This is the shaft of a stepper motor, 100,000 a year. Measure from the mounting face, positive to the rear.

- Coupling: 10 mm H7 bore with a set screw; it needs 20 to 27 mm of shaft in front of the face and must still slide off after use.
- Two ball bearings, 10 mm bore and 8 wide, at 2.5 to 10.5 and 87 to 95 mm. Both are tight on the shaft. Only their inner rings, 15.1 mm across, may be touched.
- Rotor pack, from 14.5 to 83.5 mm: six toothed steel cups with 13.93 mm bores, and between them three ring magnets with 14.6 mm bores, magnetised along the axis. The pack is pressed on from the rear and must end up at 14.5 mm. Its teeth run 0.07 mm from the stator.
- The rear cap allows the shaft to reach 97 mm.

It carries 3 N m, and 75 N sideways at −20 mm.

Ordinary steel would lead the magnets' flux straight back through the shaft, so I use non-magnetic 303 stainless. It is turned from bar, then ground between centres.

The core is 14 mm thick, with a straight knurl that grips the cups by 0.07 mm. A 15.6 mm collar stops the pack at 14.5 mm. The core's ends narrow to 13.4 mm, so they seat the bearings on their inner rings only. Between the bearings the side load bends this core by about 3 µm, little against the 0.07 mm gap.

The output end stands out 24 mm and is 9.99 mm across, so the coupling slides on and the front bearing is tight only on its 10 mm seat. A 9.6 mm groove parts the two ground sizes. Torsion there is 16 × 3,000/(π × 9.6³) = 17 MPa. A flat 0.5 mm deep and 20 mm long takes the set screw, whose burr then can't jam the hub.

CAD program (CadQuery, mm):

```python
"""Shaft. z = 0 lies in the mounting face, +z points to the rear."""

import cadquery as cq

FRONT_L = 11
SHEET, STATOR_SHEETS = 0.5, 152  # the die holds the stack's length to 0.25 by a sheet more or less
CUPS, CUP_SHEETS = 6, 21
MAGNET_T = 2
SHAFT_D, SHAFT_OUT, SHAFT_CHAMFER = 10, 24, 0.4
FLAT_DEPTH = 0.5
FLAT_L = 20
CENTRE_D, CENTRE_SINK, CENTRE_DEPTH = 2, 2.7, 2.5
OUTPUT_D = SHAFT_D - 0.01  # 10 g6: H7 hubs slide on, and the front bearing is tight only on its seat
RUNOUT_W, RUNOUT_DEPTH = 1.3, 0.2  # parts the two ground sizes, inside the front cap
CORE_D = 14
SHAFT_TAIL = 1.5
COLLAR_D, COLLAR_L = 15.6, 2  # the cups are pressed home against it
BEARING_W = 8
WASHER_H = 1.4
FRONT_SEAT, REAR_SEAT = 8.5, 9.4  # pocket floors from the stack
LEAD_IN = 0.3
STACK_L = STATOR_SHEETS * SHEET
STACK_END = FRONT_L + STACK_L
CUP_L = CUP_SHEETS * SHEET
ROTOR_START = FRONT_L + (STACK_L - CUPS * CUP_L - CUPS // 2 * MAGNET_T) / 2
CORE_START = FRONT_L - FRONT_SEAT + BEARING_W
SEAT_START = CORE_START - BEARING_W
CORE_END = STACK_END + REAR_SEAT - WASHER_H - BEARING_W
SHAFT_END = CORE_END + BEARING_W + SHAFT_TAIL

out, r, core, collar, c = OUTPUT_D / 2, SHAFT_D / 2, CORE_D / 2, COLLAR_D / 2, SHAFT_CHAMFER
shaft = (
    cq.Workplane("XZ")
    .polyline([
        (0, -SHAFT_OUT), (out - c, -SHAFT_OUT), (out, c - SHAFT_OUT), (out, SEAT_START - RUNOUT_W),
        (r - RUNOUT_DEPTH, SEAT_START - RUNOUT_W), (r - RUNOUT_DEPTH, SEAT_START), (r, SEAT_START), (r, CORE_START),
        (core - LEAD_IN, CORE_START), (collar, ROTOR_START - COLLAR_L), (collar, ROTOR_START), (core, ROTOR_START),
        (core, CORE_END - 1), (core - LEAD_IN, CORE_END), (r, CORE_END),
        (r, SHAFT_END - c), (r - c, SHAFT_END), (0, SHAFT_END),
    ])
    .close()
    .revolve(360, (0, 0), (0, 1))
    .faces(">Z").workplane()
    .cskHole(CENTRE_D, CENTRE_SINK, 60, CENTRE_DEPTH)
    .faces("<Z").workplane()
    .cskHole(CENTRE_D, CENTRE_SINK, 60, CENTRE_DEPTH)
)
flat = (
    cq.Workplane("XY", origin=(r, 0, -SHAFT_OUT))
    .box(2 * FLAT_DEPTH, SHAFT_D, FLAT_L, centered=(True, True, False))
)

result = shaft.cut(flat)
```
